- The undriven wheel at one end of a small robot's rubber track. It turns freely on a fixed steel axle.
- Axle: 3 mm across, 12 mm over the floor.
- Along the axle, from the track's middle: a 5 mm collar ends 5.0 mm inboard, and a 5.4 mm hub cap begins 2.0 mm outboard. The wheel runs between them.
- Track: 9.8 mm wide, 2 mm thick, pulling with 0.8 N a run. Inside it has two rows of teeth, 1 mm high, 1.9 mm wide at the root and 1.3 at the tip. They lie from 1.25 to 4.6 mm each side of the middle, at a pitch of 4.27 mm, measured 0.87 mm outside the wheel's rim.
- Up to 485 rpm, among hair and dust, without oil. A fall down a stair may put an estimated 160 N on it.
- Quantity: 200,000 a year.

Acetal runs dry on steel, so the wheel needs no bush. The axle's height less the track's thickness gives a 10 mm radius, and 2π x 10.87 / 4.27 gives 16 tooth pockets.

The pockets have 0.15 mm of play round the teeth. Between their two rows a rib 2 mm wide is left standing; it runs between the teeth and keeps the track from walking off. Chamfers of 0.8 mm at both edges lead the track on when it is stretched over.

A solid wheel would sink and cool slowly. This one is a cup, open outward, with a 2.4 mm rim and a 1.4 mm web. Three ribs across it tie the rim to the hub, for the fall.

The bore is 3.2 mm, with 0.2 mm of play. The hub is 6.6 mm long in the 7.0 mm between collar and cap, so it can't bind.

The model, in FreeCAD:

```python
"""Idler."""

import math
import FreeCAD as App
import Part
from FreeCAD import Vector

DRAFT = 0.6
TRACK_X = 21.2
WHEEL_TEETH = 16
WHEEL_R, WHEEL_W, RIM_T, GUIDE_W, RIM_CHAMFER = 10, 9.6, 2.4, 2, 0.8
LUG_H, LUG_ROOT, LUG_TIP, LUG_PLAY = 1, 1.9, 1.3, 0.15
WEB_T = 1.4
HUB_D = 5.6
HUB_END_X = 23
BORE_D = 3.2
SIDES = (1, -1)


def drafted_round(d, foot, tip):
    """A round boss or pocket: full size at its foot, drawn in toward its tip."""
    height = abs(tip - foot)
    inset = height * math.tan(math.radians(DRAFT))
    return Part.makeCone(d / 2, d / 2 - inset, height, Vector(0, 0, foot), Vector(0, 0, 1 if tip > foot else -1))


def drafted_oblong(x0, x1, y0, y1, foot, tip):
    """A straight wall: full size at its foot, drawn in toward its tip."""
    inset = abs(tip - foot) * math.tan(math.radians(DRAFT))
    sections = []
    for z, i in ((foot, 0), (tip, inset)):
        sections.append(Part.makePolygon([
            Vector(x0 + i, y0 + i, z),
            Vector(x1 - i, y0 + i, z),
            Vector(x1 - i, y1 - i, z),
            Vector(x0 + i, y1 - i, z),
            Vector(x0 + i, y0 + i, z),
        ]))
    return Part.makeLoft(sections, True, True)


def lead_in(d, height, into, size=0.3):
    """A chamfer at the mouth of a round hole that runs from a height upward (1) or downward (-1)."""
    return Part.makeCone(d / 2 + size, d / 2 - 0.1, size + 0.1, Vector(0, 0, height), Vector(0, 0, into))


def lug(play=0.0):
    """A track tooth's section at the top of a wheel; with play, the wheel's pocket for it."""
    root, tip = LUG_ROOT / 2 + play, LUG_TIP / 2 + play
    low = WHEEL_R - LUG_H - play
    points = [(-tip, low), (tip, low), (root, WHEEL_R), (root, WHEEL_R + 0.3), (-root, WHEEL_R + 0.3), (-root, WHEEL_R)]
    return Part.Face(Part.makePolygon([Vector(x, y, 0) for x, y in points + points[:1]]))


def wheel():
    """The wheel before it is bored: a cup, open outward (+z), with two rows of pockets beside a guide rib. z = 0 is the track's middle."""
    half, floor = WHEEL_W / 2, WEB_T - WHEEL_W / 2
    cup = Part.makeCylinder(WHEEL_R, WHEEL_W, Vector(0, 0, -half))
    cup = cup.makeChamfer(RIM_CHAMFER, [e for e in cup.Edges if isinstance(e.Curve, Part.Circle)])  # it leads the track on

    pockets = []
    for s in SIDES:
        start = min(s * GUIDE_W / 2, s * half)
        pocket = lug(LUG_PLAY).translated(Vector(0, 0, start)).extrude(Vector(0, 0, half - GUIDE_W / 2))
        for i in range(WHEEL_TEETH):
            pockets.append(pocket.rotated(Vector(0, 0, 0), Vector(0, 0, 1), i * 360 / WHEEL_TEETH))
    cup = cup.cut(pockets)

    cup = cup.cut(drafted_round(2 * (WHEEL_R - RIM_T), half, floor))
    cup = cup.cut(lead_in(2 * (WHEEL_R - RIM_T), half, -1))

    hub = drafted_round(HUB_D + 0.15, floor, HUB_END_X - TRACK_X)
    rib = drafted_oblong(RIM_T - WHEEL_R - 0.3, WHEEL_R - RIM_T + 0.3, -0.55, 0.55, floor, 1.5)
    ribs = [rib.rotated(Vector(0, 0, 0), Vector(0, 0, 1), turn) for turn in (0, 60, 120)]
    return cup.multiFuse([hub] + ribs).removeSplitter()


def axle_bore(body, inner_end):
    bore = Part.makeCylinder(BORE_D / 2, WHEEL_W - inner_end, Vector(0, 0, inner_end))
    return body.cut(bore).cut(lead_in(BORE_D, inner_end, 1))


idler = axle_bore(wheel(), -WHEEL_W / 2)

result = idler.removeSplitter()
Part.show(result)
```
